The rear of a light floor toy rests on one small trailing roller. 100,000 are needed a year.

It turns on a fixed steel pin of 2 mm, whose axis is 8 mm above the floor. Measured from that axis, the fork's roof is 8.45 mm above and its rounded front wall is 9 mm ahead on the centre line. The cheeks are 8.6 mm apart at the pin and close to 8.4 mm at the roof.

At 0.8 m/s the roller does about 950 rpm. It carries 0.7 N in play, 20 N when a child slaps the toy, and 50 N sideways at its foot in a kick. The toy often spins on the spot, so the roller is swivelled under load. Expect dust and hair, and no maintenance.

Nobody will oil this bearing, so I choose acetal, which runs dry on steel. The bore is 2.23 mm, loose enough to tolerate some dust. A slap gives 20 / (2 × 7.8) = 1.3 MPa, a kick 6 × 50 × 8 / (2 × 7.8²) = 20 MPa.

The pin's height fixes the diameter at 16 mm, with 0.45 mm left under the roof. The tread is 7 mm wide, but 3 mm radii on both edges leave only 1 mm of flat. When the fork swivels, this narrow contact scrubs little.

The hub is 7.8 mm wide and stands 0.4 mm proud on each side. Only its small end faces, 4.6 mm across, can rub on the cheeks, with about 0.4 mm of play at each.

Both sides are cored to a 1.8 mm web, so that the moulding does not sink in the middle. The rim is 3 mm thick there and takes the gate.

The model, in FreeCAD:

```python
"""Caster roller."""

import math
import FreeCAD as App
import Part
from FreeCAD import Vector

DRAFT = 0.6
LEAD_IN = 0.3
PIN_D = 2
RUN = 0.15
ROLLER_D, ROLLER_W, ROLLER_CROWN, ROLLER_HUB_W = 16, 7, 3, 7.8


def pin(d, z0, z1):
    """A straight pin or hole between two heights."""
    return Part.makeCylinder(d / 2, abs(z1 - z0), Vector(0, 0, min(z0, z1)))


def cone(d0, d1, z0, z1):
    """A cone, d0 across at z0 and d1 at z1."""
    (low, d_low), (high, d_high) = sorted([(z0, d0), (z1, d1)])
    return Part.makeCone(d_low / 2, d_high / 2, high - low, Vector(0, 0, low))


def boss(d, root, tip):
    """A drafted boss or core, d across at its tip."""
    return cone(d + taper(tip - root), d, root, tip)


def bore(d, mouth, end, lead_in=LEAD_IN):
    """A cored hole with a lead-in at its mouth."""
    hole = pin(d, mouth, end)
    return hole.fuse(cone(d + 2 * lead_in, d, mouth, mouth + math.copysign(lead_in, end - mouth)))


def taper(length):
    """How much the draft takes off a diameter over that length."""
    return 2 * abs(length) * math.tan(math.radians(DRAFT))


roller = pin(ROLLER_D, -ROLLER_W / 2, ROLLER_W / 2)
roller = roller.makeFillet(ROLLER_CROWN, [e for e in roller.Edges if isinstance(e.Curve, Part.Circle)])
for side in (1, -1):  # cored to a web
    roller = roller.cut(cone(ROLLER_D - 5.4, ROLLER_D - 6, side * ROLLER_W / 2, side * 0.9))
    roller = roller.fuse(boss(4.6, 0, side * ROLLER_HUB_W / 2)).removeSplitter()
roller = roller.cut(bore(PIN_D + 1.5 * RUN, ROLLER_HUB_W / 2, -ROLLER_HUB_W / 2, 0.2))

result = roller.removeSplitter()
Part.show(result)
```
